A robot's forearm turns about its own length and carries the wrist. Distances in mm from its rear end.
- Taper roller bearings outside: 80 bore at 4 to 24, 90 bore at 113 to 136; then a seal on 105.
- A gear is screwed to the rear end by eight M8 on a 64 circle and centred on the 80 journal.
- A 35 mm drive shaft, 30 mm at its ends, runs inside, in bearings 47 × 9 at the rear end and 55 × 13 at 531, with seals 45 × 7 at 11 and 55 × 7 at 545.
- Wrist face at 598: four M10 threaded into the wrist at (±24, 72) and (±62, −46); 8 mm dowels at (−76, −18) and (0, 74).
- Gears 58.5 across, on the axis and at (±50, 24), reach 27 into that face.
- Load: 589 N at 1,103, wrist of 30 kg at 768; twist 600 N m peak.
- Yearly number: 1,500.

Stiffness matters more than strength here, since every bend moves the tool. Ductile iron is more than twice as stiff as aluminium and keeps its fit in steel bearings when warm. The tube is sand-cast lying down, with a core right through it, and turned at both ends.

Between the bearings and the wrist it is a plain tube, 108 mm outside with a 9 mm wall. The highest static stress is in the spindle, where it steps down to 80 mm behind the front bearing: about 580 N m on an 80/61 mm section is 18 MPa.

At the front it flares to a flange about 200 mm across, wide enough for the four gears, two of which lie one behind the other on the axis. They sit in a cored chamber 35 mm deep. The M10 screws must enter from behind, so four pockets are milled behind the flange for heads and key. The shaft's bearing and seal seats are bored from each end.

The model, in build123d:

```python
"""Forearm tube. z runs along it toward the wrist; the rear end, from which the brief measures, lies at z = 192."""

import math
from functools import cache
from typing import NamedTuple
from build123d import *

class Bore(NamedTuple):
    """A drilled hole. place: its mouth, z out of the metal. thread: the tapped depth."""
    place: Location
    d: float
    depth: float
    thread: float = 0
    pitch: float = 0
    flat: bool = False
    reamed: bool = False


class Pad(NamedTuple):
    """A rectangular milled face. place: the middle of its floor. rim: only so wide a border is metal."""
    place: Location
    length: float
    width: float
    height: float
    rim: float = 0
    corner: float = 10.5


class Slot(NamedTuple):
    """A milled slot whose flanks guide a dowel. place: its mouth, z out of the metal, x along it."""
    place: Location
    length: float
    width: float
    depth: float


class Gear(NamedTuple):
    """Involute teeth of 20 degrees, from z0 to z1 of their piece. thinning: backlash beyond the usual."""
    module: float
    count: int
    z0: float
    z1: float
    shift: float = 0
    thinning: float = 0

    @property
    def tip(self):
        return self.module * (self.count + 2 + 2 * self.shift)


class Screws(NamedTuple):
    """A set of ISO 4762 screws of class 12.9, with thread locker. seats: under each head, in its link's frame. grip: from there to the thread."""
    body: str
    link: Location
    d: float
    length: float
    grip: float
    seats: list

    def through(self, sink=0):
        sinks = [Bore(s * Pos(0, 0, sink), HEAD[self.d] + 2, sink, flat=True) for s in self.seats if sink]
        return sinks + [Bore(s, CLEARANCE[self.d], self.grip + 1) for s in self.seats]

    def tapped(self, thread=0):
        return [tapped(s * Pos(0, 0, -self.grip), self.d, thread or self.length - self.grip + 2 * PITCH[self.d]) for s in self.seats]


PITCH = {3: 0.5, 4: 0.7, 5: 0.8, 6: 1, 8: 1.25, 10: 1.5, 12: 1.75, 16: 2}  # ISO 261, coarse
HEAD = {3: 5.5, 4: 7, 5: 8.5, 6: 10, 8: 13, 10: 16, 12: 18, 16: 24}  # ISO 4762
CLEARANCE = {3: 3.4, 4: 4.5, 5: 5.5, 6: 6.6, 8: 9, 10: 11, 12: 13.5, 16: 17.5}  # ISO 273, medium
UP, DOWN = Location(), Rot(180, 0, 0)
FRONT, BACK = Plane.YZ.location, Plane.YZ.location * DOWN
NEAR, FAR = Rot(90, 0, 0), Rot(-90, 0, 0)


def polar(radius, angle):
    return radius * math.cos(math.radians(angle)), radius * math.sin(math.radians(angle))


def ring_of(place, circle, count, start=0, step=None):
    return [place * Pos(*polar(circle / 2, start + k * (step or 360 / count))) for k in range(count)]


def tapped(place, d, thread, pitch=0, depth=0):
    pitch = pitch or PITCH[d]
    return Bore(place, d, depth or thread + 3 * pitch, thread, pitch)


def interference(bearing):
    if bearing == SHAFT_NEEDLE:
        return CUP_FIT
    return BALL_FIT if bearing in (COUNTER_ROLLER, SHAFT_REAR_BALL, SHAFT_FRONT_BALL, PINION_BALL) else ROLLER_FIT


def journal(bearing):
    """The shaft that a bearing is pressed on."""
    return bearing[0] + interference(bearing)


def housed(bearing):
    """The bore that a bearing is pressed into."""
    return bearing[1] - interference(bearing)


def sync_mark(place):
    """One of a pair of marks that stand in line when their axis is at zero"""
    return Bore(place * Pos(0, 0, 1), MARK_D, MARK_DEPTH + 1)


def within(place, holes):
    """Holes of a link's frame, as the piece that lies at place has them."""
    return [h._replace(place=place.inverse() * h.place) for h in holes]


def apart(a, b):
    return a.module * (a.count + b.count) / 2


def corners(x0, x1, y0, y1, r):
    return [(x0 + r, y0 + r, r), (x1 - r, y0 + r, r), (x1 - r, y1 - r, r), (x0 + r, y1 - r, r)]


SHOULDER_X, SHOULDER_Z = 175, 495
ARM_LENGTH = 900
ELBOW_RISE = 175
POSE = (128, 6, 12, -57.5, 66.5, 140)
SHOULDER = Pos(SHOULDER_X, 0, SHOULDER_Z)
ARM = SHOULDER * Rot(0, POSE[1], 0)
ARM_HEAD = Pos(0, 0, ARM_LENGTH)
ELBOW = ARM * ARM_HEAD * Rot(0, POSE[2], 0) * Pos(0, 0, ELBOW_RISE)
FOREARM = ELBOW * Rot(POSE[3], 0, 0)
DRAFT = 1.5
LEAD_IN = 0.8
BALL_FIT, CUP_FIT, ROLLER_FIT = 0.01, 0.02, 0.03  # k5 and K7; N6; n6 and N7
MARK_D = 4
MARK_DEPTH = 1.5
FRONT_TAPER, REAR_TAPER = (90, 125, 23), (80, 110, 20)  # 32918, 32916
COUNTER_ROLLER, SHAFT_REAR_BALL, SHAFT_FRONT_BALL = (15, 35, 11), (30, 47, 9), (30, 55, 13)  # NJ202, 6906, 6006
PINION_BALL = (20, 47, 20.6)
SHAFT_NEEDLE = (15, 21, 16)
FOREARM_SEAL = (105, 130, 12)
REAR_SEAL = (35, 45, 7)
CONE_END_X = 345
TUBE_REAR_X, TUBE_FRONT_X, TUBE_FLOOR_X, TUBE_BEARING_X = 192, 790, 755, 723
REAR_SEAL_X = 210
TUBE_ENDS = [(0, 188), (102, 190), (102, 792), (0, 794), (-102, 792), (-102, 190)]  # drafted from the parting
TUBE = [(0, 187), (43, 187), (43, 290), (48, 300), (48, 319, 4), (55.5, 325), (55.5, 338, 6), (78, 345), (78, 352), (72, 376, 10), (54, 393, 10), (54, 700, 30), (101, 749, 10), (101, 795), (0, 795)]
TUBE_ROOM = [(0, 150), (19, 150), (19, 228), (29, 240), (31, 300), (38, 340), (54, 362, 8), (45, 395), (45, 700, 10), (55, 716, 4), (54, 745, 4),
             (37, 745, 4), (36, 715, 3), (21, 716), (21, 800), (0, 800)]
SPUR = Gear(1.5, 37, 0, 15)  # all four in the wrist
PINION_Y = 50
PINION_Z = math.sqrt(apart(SPUR, SPUR) ** 2 - PINION_Y ** 2)
SPUR_ROOM = 33  # the cored wall stays more than the casting's stock clear of the teeth
GEAR_CHAMBER = [(0, -28, 46), (PINION_Y, PINION_Z, SPUR_ROOM), (0, 26, 32), (-PINION_Y, PINION_Z, SPUR_ROOM)]
WRIST_BOLTS, WRIST_DOWELS = [(-24, 72), (24, 72), (-62, -46), (62, -46)], [(-76, -18), (0, 74)]
GEAR_4_SCREWS = Screws("forearm", FOREARM, 8, 35, 20, ring_of(Pos(TUBE_REAR_X - 20, 0, 0) * BACK, 64, 8))
WRIST_SCREWS = Screws("forearm", FOREARM, 10, 50, 35, [FRONT * Pos(*p, TUBE_FRONT_X - 35) * DOWN for p in WRIST_BOLTS])


def belt(circles, inset=0):
    """The outline that a belt takes round circles (x, y, radius), anticlockwise; a negative radius presses it in."""
    rings, runs = [(Vector(x, y), r - inset) for x, y, r in circles], []
    for (a, ra), (b, rb) in zip(rings, rings[1:] + rings[:1]):
        out = (b - a).normalized().rotate(Axis.Z, -math.degrees(math.acos((ra - rb) / (b - a).length)))
        runs.append((a + out * ra, b + out * rb))
    with BuildSketch() as shape:
        with BuildLine():
            for (start, end), (following, _) in zip(runs, runs[1:] + runs[:1]):
                Line(start, end)
                if (following - end).length > 1e-6:
                    TangentArc(end, following, tangent=end - start)
        make_face()
    return shape.sketch


def outline(points):
    """A polygon; a third number rounds that corner."""
    with BuildSketch() as shape:
        with BuildLine():
            Polyline(*[p[:2] for p in points], close=True)
        make_face()
        for x, y, r in (p for p in points if len(p) > 2):
            fillet(shape.vertices().sort_by_distance((x, y, 0))[0], r)
    return shape.sketch


def spun(points):
    """The solid that an outline (radius, z, round) sweeps about z."""
    with BuildPart() as solid:
        revolve(Plane.XZ * outline(points), Axis.Z)
    return solid.part


def chamfered(profile):
    """A lathe profile (diameter, z, chamfer) as plain (radius, z) points."""
    points, out = [Vector(p[0] / 2, p[1]) for p in profile], []
    for k, (p, row) in enumerate(zip(points, profile)):
        out += [p + (points[(k + way) % len(points)] - p).normalized() * row[2] for way in (-1, 1)] if len(row) > 2 else [p]
    return [(p.X, p.Y) for p in out]


def turned(profile):
    return spun(chamfered(profile))


def rod(d, z0, z1, bore=0):
    return turned([(bore, z0), (d, z0), (d, z1), (bore, z1)])


def prism(shape, z0, z1):
    with BuildPart() as solid:
        extrude(Pos(0, 0, z0) * shape, z1 - z0, dir=(0, 0, 1))
    return solid.part


def block(circles, z0, z1, edge=0, draft=DRAFT, inset=0):
    """A belt outline at z0 that narrows by its draft toward z1, where its edge is rounded."""
    way = 1 if z1 > z0 else -1
    with BuildPart() as solid:
        extrude(belt([(x, way * y, r) for x, y, r in circles[::way]], inset), abs(z1 - z0), taper=draft)
        if edge:
            fillet(solid.faces().sort_by(Axis.Z)[-1].edges(), edge)
    return Pos(0, 0, z0) * (UP if way > 0 else DOWN) * solid.part


def tap_drill(hole):
    return round(hole.d - hole.pitch + 0.01, 1)


@cache
def drill_shape(d, depth, thread, core, flat):
    steps = [(d, -thread), (core, -thread)] if thread else []
    return turned([(0, 0), (d, 0), *steps, (core, -depth), (0, -depth - (0 if flat else 0.3 * core))])


def drill(holes):
    add([h.place * drill_shape(h.d, h.depth, h.thread, tap_drill(h) if h.thread else h.d, h.flat) for h in holes], mode=Mode.SUBTRACT)


def mill(cuts):
    for cut in cuts:
        if isinstance(cut, Pad):
            shape = prism(belt(corners(-cut.length / 2, cut.length / 2, -cut.width / 2, cut.width / 2, cut.corner)), 0, cut.height)
        elif isinstance(cut, Slot):
            shape = prism(belt([(s * (cut.length - cut.width) / 2, 0, cut.width / 2) for s in (-1, 1)]), -cut.depth, 0)
        else:
            mouth = [(cut.d, cut.height - LEAD_IN), (cut.d + 2 * LEAD_IN, cut.height)] if cut.fit else [(cut.d, cut.height)]
            shape = turned([(cut.inner, 0), (cut.d, 0), *mouth, (cut.inner, cut.height)])
        add(cut.place * shape, mode=Mode.SUBTRACT)


def forearm_tube_skin():
    """Its z is the forearm's x."""
    with BuildPart() as skin:
        revolve(Plane.XZ * outline(TUBE), Axis.Z)
        add(NEAR * prism(outline(TUBE_ENDS), -110, 110), mode=Mode.INTERSECT)
    return skin.part


@cache
def forearm_tube_room():
    with BuildPart() as room:
        revolve(Plane.XZ * outline(TUBE_ROOM), Axis.Z)
        add(block(GEAR_CHAMBER, 830, TUBE_FLOOR_X, 4, 0))
    return room.part


TUBE_SPINDLE = [(60, TUBE_REAR_X), (journal(REAR_TAPER), TUBE_REAR_X, 1), (journal(REAR_TAPER), 290), (journal(FRONT_TAPER), 303),
                (journal(FRONT_TAPER), 328), (FOREARM_SEAL[0], 328, 1), (FOREARM_SEAL[0], 348), (162, 348)]
TUBE_REAR_BORE = [(60, TUBE_REAR_X), (housed(SHAFT_REAR_BALL), TUBE_REAR_X, 0.5), (housed(SHAFT_REAR_BALL), 201), (REAR_SEAL[1], 201, 0.3), (REAR_SEAL[1], REAR_SEAL_X), (41, REAR_SEAL_X), (41, 213), (36, 213)]
TUBE_FRONT_BORE = [(58, TUBE_FLOOR_X + 0.5), (housed(SHAFT_FRONT_BALL), TUBE_FLOOR_X - 1), (housed(SHAFT_FRONT_BALL), TUBE_BEARING_X), (48, TUBE_BEARING_X), (48, 714), (40, 714)]
SCREW_POCKETS = [Pad(Pos(*p, TUBE_FRONT_X - WRIST_SCREWS.grip - 24) * side * Pos(0, 0, -9), 30, 48, 44, corner=6.5) for p, side in zip(WRIST_BOLTS, (FAR, FAR, BACK, FRONT))]
FOREARM_TUBE_HOLES = [*within(FRONT, GEAR_4_SCREWS.tapped() + WRIST_SCREWS.through() + [sync_mark(Pos(CONE_END_X + 8, 77.5, 0) * FAR)]), *[Bore(Pos(*p, TUBE_FRONT_X), 8, 13, reamed=True) for p in WRIST_DOWELS]]

with BuildPart() as tube:
    add(forearm_tube_skin())
    add(forearm_tube_room(), mode=Mode.SUBTRACT)
    add(turned([*TUBE_REAR_BORE[:0:-1], *TUBE_SPINDLE[1:], (162, 180), (36, 180)]), mode=Mode.SUBTRACT)
    add([turned([*TUBE_FRONT_BORE, (40, TUBE_FLOOR_X + 0.5)]), rod(210, TUBE_FRONT_X, 800)], mode=Mode.SUBTRACT)
    mill(SCREW_POCKETS)
    drill(FOREARM_TUBE_HOLES)

result = tube.part
```
